- The upright rail of a camera cradle. It turns with the tilt axis, and the camera's platform is set along it by hand.
- Datum: the tilt axis; the rear face lies on the hub.
- Hub: four 6-32 threads on a 38.1 mm circle, at 45 degrees to the rail, and a 25.3 mm pilot 1.4 mm high.
- Platform bracket, on the front: its cheeks are 38.16 mm apart and run along the rail's edges. From 4.05 mm behind the front face, 45 degree hooks reach 1.3 mm inward.
- Clamp bolt: 10-24, with a 4.9 mm square neck 3 mm long, its head at the rear. Its centre must travel from 42.2 to 76.2 mm below the axis and stop at both ends.
- Rear room: a gear starts 7.5 mm behind the rail.
- Load: 26.7 N, up to 112.4 mm in front of the rail, in any tilt position.
- 300 a year; dry.

The rail clamps a sliding bracket and bends under 26.7 × 0.1124 = 3.0 N m. I mill it from 6061-T6 and anodise it black.

It is 38.1 mm wide, which leaves 0.06 mm between the bracket's cheeks, and 6 mm thick. Across the slot, bending causes about 16 MPa. Bevels of 2 mm at 45 degrees along the rear edges give the hooks a surface to catch on, so the platform stays on when the bolt is slack.

The slot is 5.3 mm wide. The bolt's square neck can't turn in it, so the clamp is worked with one hand. The slot's round ends stop the neck's corners, and I set its length so that this happens after exactly 34 mm of travel.

The rail ends 84.5 mm below the axis, 4 mm past the slot. Its 25.4 mm bore centres on the hub's pilot, and four 3.7 mm holes take the screws.

CAD program (CadQuery, mm):

```python
"""Slide. The origin is on the tilt axis; the bolt's square neck stops in the ends of the slot."""

from math import cos, radians, sin, sqrt
import cadquery as cq

CLEAR_D = 3.7
HUB_PCD = 38.1
AXLE_D = 25.4
SLIDE_W, SLIDE_L, SLIDE_T, SLIDE_R, SLIDE_SLOT = 38.1, 103.5, 6, 2.5, 5.3
SLIDE_BEVEL = 2
PLATE_DROP, TRAVEL = 54.2, 34
PLATE_T = 5
BOLT_DOWN = 17
BOLT_SQUARE = 4.9
BOLT_DROP = PLATE_DROP + PLATE_T + BOLT_DOWN


def polar(radius, angle):
    return radius * cos(radians(angle)), radius * sin(radians(angle))


def circle_of(pcd, count, start=0):
    return [polar(pcd / 2, start + 360 * k / count) for k in range(count)]


HUB_HOLES = circle_of(HUB_PCD, 4, 45)

overrun = BOLT_SQUARE / 2 - sqrt(SLIDE_SLOT ** 2 - BOLT_SQUARE ** 2) / 2

# bevels for the bracket's hooks
bevels = (
    cq.Workplane("XZ")
    .rarray(SLIDE_W, 1, 2, 1)
    .polygon(4, 2 * SLIDE_BEVEL)
    .extrude(SLIDE_L, both=True)
)

slide = (
    cq.Workplane("XY")
    .pushPoints([(0, (SLIDE_W - SLIDE_L) / 2)])
    .rect(SLIDE_W, SLIDE_L)
    .extrude(-SLIDE_T)
    .edges("|Z")
    .fillet(SLIDE_R)
    .faces(">Z")
    .workplane(origin=(0, 0, 0))
    .hole(AXLE_D)
    .pushPoints([(0, TRAVEL / 2 - BOLT_DROP)])
    .slot2D(TRAVEL + 2 * overrun + SLIDE_SLOT, SLIDE_SLOT, 90)
    .cutThruAll()
    .pushPoints(HUB_HOLES)
    .hole(CLEAR_D)
    .cut(bevels)
)

result = slide
```
